- Holds the bearings of a spindle that carries one end of a winding shaft in a film slitter.
- Datum: the side plate's inner face; distances run outward. The plate is 60 mm thick, with a 130 mm bore.
- Two bearings, 40 x 68 x 15 mm, begin at 15 and 83 mm. At two of the four places a belt pulley begins at 109 mm.
- A locking ring, 125 mm across, turns with the spindle. It slides 14 mm outward, into the plate's bore, to free the shaft; its end then stands at 13 mm.
- The ring's 8 mm pin, at a radius of 54 mm, reaches 13.5 mm shut and 27.5 mm open. It may open only at 30° above level, and turning must push it shut.
- Load: half of 1720 N, acting 35.5 mm inside the datum, at up to 1400 rpm.
- Must go in and out from outside the plate.
- 160 a year.

Two bearings in one sleeve make a cartridge that enters the plate from outside. It is turned from C45 bar and hard chromed, as the ring's pin rubs along its notch.

- The spigot is 129.95 mm for the 130 mm bore. Its face stops 14 mm inside the plate, which leaves the open ring 1 mm.
- The 68 mm seats are bored from both ends, down to shoulders left by a 60 mm bore. With their middles 68 mm apart, the roll loads the inner one by 860 × (68 + 58) / 68 = 1.6 kN.
- A notch in the face, 14 mm deep, lets the pin in at the loading angle only. It narrows from 72 to 14 mm, and its sloping flanks push the pin out when the spindle turns. It begins 39 mm from the axis, leaving 5 mm of wall round the bearing.
- The 165 mm flange takes four M8 screws on a 148 mm circle. Outside it the body shrinks to 85 mm.

The part in OpenSCAD (millimetres):

```openscad
// Chuck housing. z runs outward from its inner end, 14 mm outward of the datum; x points 30° above level.
// BAY, OUT, CHUCK_X and CHUCK_BEARINGS count from the machine's middle, 765 mm inside the datum.

$fn = 192;

SEAT = 0.015;  // interference of a bearing's seat: k6 on a shaft, N7 in a bore
RUN = 0.05;  // play of a running fit, off the shaft
LEAD_IN = 0.8;  // chamfer at the mouth of a seat
CLEAR_8 = 9;  // clearance hole for M8

BAY = 765;  // middle to the side plates' inner faces
PLATE_T = 60;
OUT = BAY + PLATE_T;
RING_STROKE = 14;
CHUCK_SPIGOT = 130;
CHUCK_FLANGE = [165, 12];  // diameter, thickness
CHUCK_CIRCLE = 148;
CHUCK_TAIL_D = 85;
CHUCK_X = [779, 864];
CHUCK_BEARINGS = [780, 848];
CAM_NOTCH = [72, 14, 8];  // the notch in the inner face: mouth, bottom and radius
CAM_FLOOR = 39;  // where it begins
BEARING_6008 = [40, 49, 68, 15];  // bore, inner ring, outside, width

INSIDE = 60;  // bore between the bearings
LEAD = 1;  // chamfer at both ends of the housing
eps = 0.01;

// A closed profile of [diameter, z], revolved about z.
module turned(profile) {
    rotate_extrude()
        polygon([for (p = profile) [p[0] / 2, p[1]]]);
}

// A bore along z with a lead-in at its mouth.
module led_bore(d, mouth, end) {
    way = sign(end - mouth);
    turned([
        [0, mouth - way * eps],
        [d + 2 * LEAD_IN, mouth - way * eps],
        [d + 2 * LEAD_IN, mouth],
        [d, mouth + way * LEAD_IN],
        [d, end],
        [0, end]
    ]);
}

module body() {
    length = CHUCK_X[1] - CHUCK_X[0];
    spigot = CHUCK_SPIGOT - RUN;
    shoulder = OUT - CHUCK_X[0];
    flange = CHUCK_FLANGE[0];
    thick = CHUCK_FLANGE[1];
    turned([
        [INSIDE, 0],
        [spigot - 2 * LEAD, 0],
        [spigot, LEAD],
        [spigot, shoulder],
        [flange, shoulder],
        [flange, shoulder + thick],
        [CHUCK_TAIL_D, shoulder + thick],
        [CHUCK_TAIL_D, length - LEAD],
        [CHUCK_TAIL_D - 2 * LEAD, length],
        [INSIDE, length]
    ]);
}

// The ring's pin finds it only at the loading angle; as the spindle turns, either flank pushes the ring shut.
module cam_notch() {
    mouth = CAM_NOTCH[0];
    bottom = CAM_NOTCH[1];
    radius = CAM_NOTCH[2];
    run = (mouth - bottom) / 2;
    slope = atan2(RING_STROKE, run);
    low = mouth / 2 + eps * run / RING_STROKE;  // the flanks run on below the face
    hull() {
        for (side = [-1, 1])
            translate([side * (bottom / 2 - radius * tan(slope / 2)), RING_STROKE - radius])
                circle(radius);
        polygon([[-low, -eps], [low, -eps], [0, RING_STROKE / 2]]);
    }
}

module chuck_housing() {
    length = CHUCK_X[1] - CHUCK_X[0];
    seat = BEARING_6008[2] - SEAT;
    width = BEARING_6008[3];
    difference() {
        body();
        led_bore(seat, 0, CHUCK_BEARINGS[0] + width - CHUCK_X[0]);  // housing seats 6008
        led_bore(seat, length, CHUCK_BEARINGS[1] - CHUCK_X[0]);
        translate([CAM_FLOOR, 0, 0])
            rotate([90, 0, 90])
                linear_extrude(CHUCK_SPIGOT - CAM_FLOOR)
                    cam_notch();
        for (k = [0 : 3])
            rotate([0, 0, 45 + k * 90])
                translate([CHUCK_CIRCLE / 2, 0, -eps])
                    cylinder(d = CLEAR_8, h = length + 2 * eps);
    }
}

chuck_housing();
```
